- Protects the head of a hand sprayer, up to 700 g, from knocks against pans and a steel sink, and protects them from it.
- Datum: the head's lower end. The head is round, about 43 mm outside.
- A spray face screws into the head from below. It is 43 mm wide and ends 3.5 mm below the datum.
- Between head and spray face a ring-shaped gap stays open: 1.3 mm high, 39 mm inside diameter, open to the outside.
- The jets leave straight down on a 24 mm circle.
- Parked, the sprayer stands on this part on a flat plastic rest, and the spray face must stay clear of the rest's top. The rest is only 38 mm wide, and a 12 mm prong on it stands in a socket in the middle of the spray face. The sprayer leans 5° forward there, so this part bears on the rest only behind its own middle, and the rest reaches 26 mm forward from that line.
- Water to 80 °C, grease, detergent. 3,000 a year.

The gap between head and spray face offers a fixing without glue or screws. A lip 1.5 mm thick lies in its 1.3 mm and is trapped when the face is screwed home. Above it, a sleeve of about 42 mm stretches over the 43 mm head for 8 mm and keeps the edge closed.

TPU of 80 Shore A is soft enough to stretch on and to take knocks. It must be an ether grade, as hot water breaks ester grades down. The ring is injection moulded, and parts at its widest line, 55 mm across, so both halves release and the seam lies on the crest.

The rim reaches 8 mm below the datum, 4.5 past the spray face. It meets a pan or the rest before the face does. On the rest the lean takes up part of this: 4.5 − 26 × tan 5° leaves 2.2 mm under the face. Inside, it opens to 48 mm, well clear of the jets.

The model, in FreeCAD:

```python
"""Bumper."""

import math

import FreeCAD as App
import Part
from FreeCAD import Vector

HEAD_D = 43
BUMPER_D = 55
BUMPER_CREST = -4
BUMPER_DROP = 8
BUMPER_LIP = 1.3
FACE_D = 43
FACE_T = 3.5


def turned(*corners):
    """A round body through corners (diameter, z) or (diameter, z, radius), closed on itself."""
    points = [Vector(c[0] / 2, 0, c[1]) for c in corners]
    bends = []
    for i, corner in enumerate(corners):
        point = points[i]
        if len(corner) == 2:
            bends.append([point])
            continue
        radius = corner[2]
        back = (points[i - 1] - point).normalize()
        ahead = (points[(i + 1) % len(points)] - point).normalize()
        inward = (back + ahead).normalize()
        half = back.getAngle(ahead) / 2
        setback = radius / math.tan(half)
        middle = point + inward * (radius / math.sin(half) - radius)
        bends.append([point + back * setback, middle, point + ahead * setback])
    edges = []
    for i, bend in enumerate(bends):
        edges.append(Part.LineSegment(bends[i - 1][-1], bend[0]).toShape())
        if len(bend) == 3:
            edges.append(Part.Arc(*bend).toShape())
    profile = Part.Face(Part.Wire(edges))
    return profile.revolve(Vector(0, 0, 0), Vector(0, 0, 1), 360)


grip, lip = HEAD_D - 1, -BUMPER_LIP - 0.2
bumper = turned(
    (grip, 8), (51, 8, 2.5), (BUMPER_D, BUMPER_CREST, 6), (BUMPER_D - 0.15, -BUMPER_DROP, 1), (48.5, -BUMPER_DROP), (48, -FACE_T),
    (FACE_D + 0.4, -FACE_T), (FACE_D + 0.2, lip), (39.4, lip), (39.4, 0), (grip - 0.2, 0),
)

result = bumper
Part.show(result)
```
